Each vise takes two of these gripping plates, so 3,000 a year. One sits on the fixed jaw and one on the moving jaw, and they must interchange.

Datum: midway between the two M6 tapped holes in the jaw. The holes are 58 mm apart on a level line and 12 mm deep. The fixed jaw's seat is 98 mm wide and reaches 12 mm above the datum; 15 mm below it a ledge 2 mm deep supports the plate. The moving jaw's seat is 96 mm wide and has no ledge.

The plates close on each other and grip work up to 90 mm wide, over at least 25 mm of height, with 9 kN. Nothing may stand out of the gripping face. It must be 50 HRC or harder and shrug off chips, grinding dust and coolant.

The face has to be hard, flat and clear of screw heads. O1 tool steel hardens in oil to over 60 HRC, and tempering brings it down to a tougher 55 HRC. The plate is milled from flat stock, hardened, then ground, because hardening moves it a little.

I make it 100 × 30 × 9 mm. The height puts the lower edge on the ledge and the upper edge 3 mm above the fixed jaw's seat, so work meets hard steel before iron.

The thickness comes from the screws. An M6 cap head is 6 mm high, and a counterbore 6.5 mm deep sinks it half a millimetre and leaves 2.5 mm of steel under it. The clamping force presses the plate onto its seat, so the screws only locate it.

A sharp corner at the counterbore's floor could start a crack in the quench, so it gets a 0.5 mm radius. All the outer edges have 0.5 mm chamfers, not only the long ones: the ends stand 1 mm past the fixed jaw's sides and 2 mm past the moving jaw's, where sharp edges could cut a hand. Both ends are alike, and the same plate fits either jaw.

CAD program (CadQuery, mm):

```python
"""Jaw plate, lying on its back: the origin is the datum on the jaw's seat, Y points up the jaw and Z out of it."""

import cadquery as cq

clear_d = {5: 5.5, 6: 6.6, 10: 11, 12: 13.5}
plate_w = 100
plate_h = 30
plate_t = 9
plate_screws = 58
plate_cbore = (11, 6.5)
plate_cbore_r = 0.5  # against quench cracks
plate_edge = 0.5  # all round, since the ends stand past the jaws

plate = (
    cq.Workplane("XY")
    .box(plate_w, plate_h, plate_t, centered=(True, True, False))
    .edges()
    .chamfer(plate_edge)
)
plate = (
    plate.faces(">Z")
    .workplane(origin=(0, 0, plate_t))
    .rarray(plate_screws, 1, 2, 1)
    .cboreHole(clear_d[6], plate_cbore[0], plate_cbore[1])
)
plate = (
    plate.edges("%CIRCLE")
    .edges(cq.selectors.RadiusNthSelector(-1))
    .edges("<Z")
    .fillet(plate_cbore_r)
)

result = plate
```
